- Job: keeps a shaft O-ring, pushed outward by air, off the shield and inner ring of the ball bearing behind it.
- Datum: the shoulder in the housing where a 6.5 mm O-ring gland opens into a 7.02 mm bearing seat.
- The seat's corner may keep a radius of 0.1.
- The bearing, 2.5 wide, goes in after this part. Its outer ring is 7 outside and 6.2 inside; its inner ring is 4.8 outside and turns.
- The shaft is 4.8 in diameter and turns 90° to and fro.
- In the shallower housing the seat is 3.3 deep, bearing included.
- Air at 0.6 MPa puts 9 N on the O-ring.
- Two per gripper, 2,400 a year.

Nine newtons on a flat washer is a light load, so the part is a plain ring cut from 0.5 mm stainless 304 sheet and tumbled to take off the burr. With the 2.5 mm bearing it takes 3 mm of the 3.3 mm seat.

The outside is 6.9 mm. It drops into the 7.02 mm seat and still laps the 6.5 mm shoulder by at least 0.14 mm. The bearing's outer ring then traps it from behind.

The 5.1 mm bore is the compromise. It clears both the shaft and the turning inner ring by 0.15 mm, and with the ring pushed fully to one side 0.09 mm remains. The gap is still small enough to hold back a 1 mm rubber cord at 0.6 MPa.

The model, in FreeCAD:

```python
"""Back-up ring."""

import FreeCAD as App
import Part
from FreeCAD import Vector

BACKUP_BORE, BACKUP_D, BACKUP_T = 5.1, 6.9, 0.5  # clamped under the outer ring, clear of the inner one

ring = Part.makeCylinder(BACKUP_D / 2, BACKUP_T).cut(Part.makeCylinder(BACKUP_BORE / 2, BACKUP_T))

result = ring
Part.show(result)
```
